- The part closes a port in a mower's plastic body, carries a gear motor on its inner side and the wheel's axle bearings on its outer side.
- Datum: gearbox face on the axle's line; z outward, mm.
- Body: flat face at z0, bore 58, an O-ring 58×2 in a recess 63 wide and 1.5 deep, screws of 4.2 at ±29 square.
- Gearbox: 52 across, pilot 32×2 high, four M4 threads on a 45 circle.
- Two bearings 12×28×8, from z12 and z24. Shaft seal 12×30×7 from z34.
- The wheel leaves a 40 mm round space beyond z22, and a hub face at z44.
- Wheel load at z43: 230 N down, with 43 N sideways at 105 radius. Torque 8 N m peak.
- Rain and hose jets outside, dry inside.
- 200,000 a year.

Bearing seats under 890 N beside a plastic wall call for metal, and the quantity calls for die casting in A380. Only the fits and the boss's end are turned.

A 72 mm square flange, 4 mm thick, covers the O-ring and squeezes it by a quarter. The gearbox's four screws come from outside and pass through the flange within that ring, so each needs a bonded seal, 4.5×7×1, under its head to keep the inside dry. A short spigot centres it in the 58 mm bore and clears the gearbox. The boss is slim, 34 mm at its end, so that it fits inside the wheel. Four diagonal webs 3.2 mm thick carry its bending into the flange near the body screws.

Both bearings press into 27.99 mm seats against a 4 mm shoulder between them. That shoulder means boring from both ends. To keep one axis, the last 13 mm of the boss is turned together with the outer seat, and the lathe grips it there for the inner seat and the gearbox's register of 32.03 mm. The gearbox then drives the axle without forcing it sideways.

The model, in FreeCAD:

```python
"""Drive mount."""

import FreeCAD as App
import Part
from FreeCAD import Vector
from math import cos, radians, sin, tan

DRAFT = 1.5
SIDES = (1, -1)  # signs of the body screws' places
GEAR_X = 132
GEAR_D = 52
GEAR_PCD = 45
BEARING_X = (144, 156)
SEAL_X = 166
PORT_D, PORT_SCREW = 58, 29
UP = Vector(0, 0, 1)


def polar(r, angle):
    return r * cos(radians(angle)), r * sin(radians(angle))


def lean(height, draft=DRAFT):
    return abs(height) * tan(radians(draft))


def post(at, d, tip, root, draft):
    """An upright round of diameter d at the height tip, which widens by its draft toward the height root."""
    return Part.makeCone(d / 2, d / 2 + lean(root - tip, draft), abs(root - tip), Vector(at[0], at[1], tip), Vector(0, 0, root - tip))


def outline(w, l, r, z):
    """A rounded rectangle, w by l, at the height z."""
    x, y = w / 2 - r, l / 2 - r
    return Part.Wire([
        Part.makeLine(Vector(x + r, -y, z), Vector(x + r, y, z)),
        Part.makeCircle(r, Vector(x, y, z), UP, 0, 90),
        Part.makeLine(Vector(x, y + r, z), Vector(-x, y + r, z)),
        Part.makeCircle(r, Vector(-x, y, z), UP, 90, 180),
        Part.makeLine(Vector(-x - r, y, z), Vector(-x - r, -y, z)),
        Part.makeCircle(r, Vector(-x, -y, z), UP, 180, 270),
        Part.makeLine(Vector(-x, -y - r, z), Vector(x, -y - r, z)),
        Part.makeCircle(r, Vector(x, -y, z), UP, 270, 360),
    ])


def pad(w, l, r, root, tip, draft=DRAFT):
    """An upright rounded block, w by l at the height root, which narrows by its draft toward the height tip."""
    d = lean(tip - root, draft)
    return Part.makeLoft([outline(w, l, r, root), outline(w - 2 * d, l - 2 * d, r - d, tip)], True, True)


def prism(points, direction):
    """A closed polygon of points, extruded."""
    points = [Vector(*p) for p in points]
    return Part.Face(Part.makePolygon(points + points[:1])).extrude(direction)


def turned(profile):
    """A profile of (radius, z) revolved about z."""
    points = [Vector(r, 0, z) for r, z in profile]
    return Part.Face(Part.makePolygon(points + points[:1])).revolve(Vector(0, 0, 0), UP, 360)


PORT_SCREWS = [(u * PORT_SCREW, v * PORT_SCREW) for u in SIDES for v in SIDES]
GEAR_SCREWS = [polar(GEAR_PCD / 2, a) for a in (0, 90, 180, 270)]
BEARING_Z, SEAL_Z = [x - GEAR_X for x in BEARING_X], SEAL_X - GEAR_X
MOUNT_END, SEAT_R, SEAL_R, SHOULDER_R = SEAL_Z + 7, 13.995, 14.98, 12.3
SHOULDER_Z = (BEARING_Z[0] + 8, BEARING_Z[1])
REGISTER_R, REGISTER_Z = 16.015, 2.3  # takes the gearbox's 32 mm pilot, and centres its tang in the axle's slot
GRIP_R, GRIP_L = 17, 13  # the boss's end runs true with the seats


def gear_screw_holes():
    return [post(at, 4.3, 4, -0.5, 4) for at in GEAR_SCREWS]


def cast_mount():
    """Carries the gear motor inside and the axle's two bearings and seal outside; as cast, with stock in its seats and its register."""
    low, high = SHOULDER_Z
    mount = pad(72, 72, 7, 0, 4, 3)
    parts = [post((0, 0), 34.6, MOUNT_END, 3, 1)]
    parts.append(turned([(GEAR_D / 2 + 0.1, 1), (GEAR_D / 2 + 0.45, -5), (PORT_D / 2 - 0.8, -5), (PORT_D / 2 - 0.3, -4.2), (PORT_D / 2 - 0.05, 1)]))
    root, tip = 1.6, 1.6 - lean(24)
    web = prism([(16, -3, 3), (34, -3, 3), (34, -3, 5), (16, -3, 26)], Vector(0, 6, 0))
    web = web.common(prism([(10, -root, 3), (10, root, 3), (10, tip, 27), (10, -tip, 27)], Vector(30, 0, 0)))
    for a in (45, 135, 225, 315):
        parts.append(web.rotated(Vector(0, 0, 0), UP, a))
    mount = mount.multiFuse(parts).removeSplitter()
    mount = mount.cut(turned([(0, -1), (15.75, -1), (15.55, REGISTER_Z), (14.8, REGISTER_Z), (14.4, low - 9), (13.75, low - 9), (13.35, low - 0.3), (SHOULDER_R + 0.1, low - 0.3), (SHOULDER_R, (low + high) / 2), (SHOULDER_R + 0.1, high + 0.3),
                              (13.3, high + 0.3), (13.75, SEAL_Z + 0.3), (14.35, SEAL_Z + 0.3), (14.7, MOUNT_END), (0, MOUNT_END)]))
    return mount.cut(gear_screw_holes() + [post(at, 4.4, -0.5, 5, 4) for at in PORT_SCREWS])


def make_mount():
    low, high = SHOULDER_Z
    mount = cast_mount()
    mount = mount.cut(ring(2 * GRIP_R, 2 * GRIP_R + 4, MOUNT_END - GRIP_L, MOUNT_END))
    mount = mount.cut(turned([(0, 0), (REGISTER_R + 0.5, 0), (REGISTER_R, 0.5), (REGISTER_R, REGISTER_Z), (0, REGISTER_Z)]))
    mount = mount.cut(turned([(0, low - 9), (SEAT_R + 0.3, low - 9), (SEAT_R, low - 8.5), (SEAT_R, low), (0, low)]))
    mount = mount.cut(turned([(0, high), (SEAT_R, high), (SEAT_R, SEAL_Z - 0.5), (SEAT_R + 0.3, SEAL_Z), (SEAL_R, SEAL_Z), (SEAL_R, MOUNT_END - 0.7), (SEAL_R + 0.4, MOUNT_END), (0, MOUNT_END)]))
    return mount.removeSplitter()


def ring(bore, outside, low, high):
    return turned([(bore / 2, low), (outside / 2, low), (outside / 2, high), (bore / 2, high)])


result = make_mount()
Part.show(result)
```
